A depth camera looks down through the underside of a robot's screen head, and needs a window that hides it and keeps dust out.

The camera shines and sees in infrared, over 79 x 63 degrees. Its front is 90 x 25 mm, with lenses 9 mm across, the outer ones 25 mm from the middle. The opening in front of it is 94 x 23 mm with 5 mm corners, in 1.5 mm painted steel. The window goes on the inside, where the flat is 147 mm wide and 34 mm deep, centred closely enough on the opening. The camera is then slid up to 0.3 mm from it.

No screws can be reached there once the head is on. Fingers will poke at it. We need 200 a year.

Black acrylic that passes infrared looks opaque to people and clear to the camera. It is laser-cut from 1.5 mm sheet to 110 x 28 mm, with 2 mm corners.

The window is glued behind the opening, which needs no screws, and a poke from outside meets the sheet with the camera close behind it. The overlap is 8 mm at each end and 2.5 mm along the long sides, about 920 mm² for the adhesive. The end laps give about half of that, as the 34 mm flat leaves little room for wider long ones.

Thin sheet keeps the lens near the opening. From lens to outer steel face is 3.3 mm, so at half of 63 degrees the view spreads only 2 mm past the lens, to 6.5 mm from the middle. The opening's edge is at 11.5 mm, well outside the picture.

The part in build123d (millimetres):

```python
"""Chin window."""

from functools import cache
from build123d import *

CHIN_WINDOW = (94, 23, 1.5)


def oblong(wide, long, r, z0, z1, at=((0, 0),), mode=Mode.ADD, plane=Plane.XY):
    """Rounded rectangles between two heights; with no r their ends are fully round."""
    with BuildSketch(plane.offset(z0)) as sketch:
        with Locations(*at):
            if r:
                RectangleRounded(wide, long, r)
            else:
                SlotOverall(max(wide, long), min(wide, long), rotation=90 * (long > wide))
    extrude(sketch.sketch, z1 - z0, dir=plane.z_dir, mode=mode)


@cache
def make_chin_window():
    with BuildPart() as part:
        oblong(CHIN_WINDOW[0] + 16, CHIN_WINDOW[1] + 5, 2, 0, CHIN_WINDOW[2])
    return part.part


result = make_chin_window()
```
